An upright screw-driven slide needs a cover that keeps solder splashes and fingers off its ball screw. Two end blocks, 185 mm apart, carry it. Each has two M3 threads, 34 mm either side of the middle, and the rows lie 197 mm apart. Between the blocks a carriage moves 2 mm behind the cover's seat, and the heads of its screws pass 0.35 mm behind it. The carriage's two arms come forward past the cover's edges, with their inner faces 88 mm apart, and carry a plate 11 mm in front of the seat. The slide's side walls end 10 mm behind the seat, which leaves the arms their way. Over the upper block a belt box stands 1.5 mm forward of the seat, from 8 mm above the upper row of threads. A light curtain at the machine's front stops the slide when a hand breaks it. A person may lean on the cover with 50 N. Thirty are made a year.

The cover lies inside a moving carriage, with 2 mm behind it and 11 mm in front. A flat plate suits that room and needs no bending. Edges folded back would meet the carriage, though low ones folded forward would fit.

The 50 N push sets the thickness. On 4.76 mm aluminium, 84 mm wide, the middle gives 50 x 197³ / (48 x 70,000 x 755) = 0.15 mm. The carriage's screw heads pass at 0.35 mm, so 0.2 mm is left when a person leans on the cover. A 3.04 mm sheet would give 50 x 197³ / (48 x 70,000 x 197) = 0.6 mm. That stays clear of the carriage itself but runs over 0.2 mm into its screw heads. A 1.5 mm sheet would give eight times the 0.6 mm and jam the carriage.

At 84 mm wide it leaves 2 mm to each arm. It guards the front alone: the 10 mm slot on each side must stay open for the arms, and a slim finger can reach the screw through it. The light curtain has to stop the slide before a hand comes that near. Its 400 mm field leaves 106 mm open above the hood's sill and 70 mm under the visor, and a hand that comes in there doesn't break it. The hood's designer is asked for a 106 mm screen on the sill and a visor 70 mm deeper. Four 3.4 mm holes take M3 x 10 button screws, which reach 5.2 mm into the blocks' 6.5 mm of thread. Their low heads keep over 4 mm from the plate in front. A laser cuts outline and holes together. Tumbling takes off the burrs, and anodising keeps the face easy to wipe.

The model, in build123d:

```python
"""Z cover, lying down: x runs up the slide from the lower block's inner face, z forward from the seat."""

from functools import cache, wraps
from types import SimpleNamespace as Sizes
from build123d import *

PLATE_5 = 4.76
PLATE_8 = 7.94
Z_LENGTH = 185
Z_HEAD = 16
Z_COVER_SCREWS = (-34, 34)
CLEARANCE = {3: 3.4, 4: 4.5, 5: 5.5, 6: 6.6, 8: 9}
AL_5052 = "aluminium 5052-H32"
SILVER = "aluminium"
UP = (0, 0, 1)
CUT = Mode.SUBTRACT
drawing = Sizes(holes=[], edges=[], drilled=True)


def piece(**entry):
    """Enters a piece in the parts list and keeps its holes and dressed edges; .blank() is the piece before drilling and dressing."""
    def enter(build):
        def run(drilled):
            drawing.holes, drawing.edges, drawing.drilled = [], [], drilled
            shape = build()
            make.holes, make.edges = drawing.holes, drawing.edges
            return shape

        make = cache(wraps(build)(lambda: run(True)))
        make.blank, make.folder = cache(lambda: run(False)), build.__name__[len("make_"):]
        make.name = make.folder.replace("_", " ").capitalize()
        make.entry = entry if "bought" in entry else {"folder": make.folder, **entry}
        return make
    return enter


def made(material, finish, **words):
    return piece(material=material, finish=finish, **words)


def frame(origin=(0, 0, 0), z=UP, x=None):
    return Plane(origin=origin, x_dir=x, z_dir=z).location


def grid(xs, ys, zs):
    xs, ys, zs = (v if isinstance(v, (tuple, list)) else [v] for v in (xs, ys, zs))
    return [(x, y, z) for x in xs for y in ys for z in zs]


def prism(axis, outline, start, end, voids=(), mode=Mode.ADD):
    """Extrudes corners (u, v) or (u, v, radius) along an axis; u and v are the other two axes in their order."""
    plane = {"x": Plane.YZ.offset(start), "y": Plane.XZ.offset(-end), "z": Plane.XY.offset(start)}[axis]
    with BuildSketch(plane, mode=Mode.PRIVATE) as section:
        Polygon(*[p[:2] for p in outline], align=None)
        for u, v, radius in (p for p in outline if len(p) > 2 and p[2]):
            fillet(section.vertices().sort_by_distance((u, v, 0))[0], radius)
        for void in voids:
            Polygon(*void, align=None, mode=CUT)
    extrude(section.sketch, end - start, dir=plane.z_dir, mode=mode)


def block(xs, ys, zs, r=0, axis="z", mode=Mode.ADD):
    """A box between limits (one number: so wide about the middle), its edges along the axis rounded by r."""
    limits = {k: sorted(v) if isinstance(v, (tuple, list)) else (-v / 2, v / 2) for k, v in zip("xyz", (xs, ys, zs))}
    along = limits.pop(axis)
    (u0, u1), (v0, v1) = limits.values()
    prism(axis, [(u0, v0, r), (u1, v0, r), (u1, v1, r), (u0, v1, r)], *along, mode=mode)


def turned(outline, points=((0, 0, 0),), way=UP, mode=Mode.ADD):
    """Revolves corners (diameter, length) about the way, at each point."""
    with BuildPart(mode=Mode.PRIVATE) as body:
        with BuildSketch(Plane.XZ):
            Polygon(*[(d / 2, z) for d, z in outline], align=None)
        revolve(axis=Axis.Z)
    with Locations(*[frame(p, way) for p in points]):
        add(body.part, mode=mode)


def boss(points, way, d, length, mode=Mode.ADD):
    turned([(0, 0), (d, 0), (d, length), (0, length)], points, way, mode)


def pierced(points, d, through, way=UP):
    """Round holes that are cut with the outline."""
    boss([(*p, 0)[:3] for p in points], way, d, through, CUT)


@made(AL_5052, SILVER)
def make_z_cover():
    with BuildPart() as cover:
        block((-PLATE_8 - 1, Z_LENGTH + Z_HEAD - 1), 84, (0, PLATE_5), 1.5)  # leaned on, it stays clear of the carriage's screw heads
        pierced(grid((-PLATE_8 / 2, Z_LENGTH + Z_HEAD / 2), Z_COVER_SCREWS, 0), CLEARANCE[3], PLATE_5)
    return cover.part


result = make_z_cover()
```
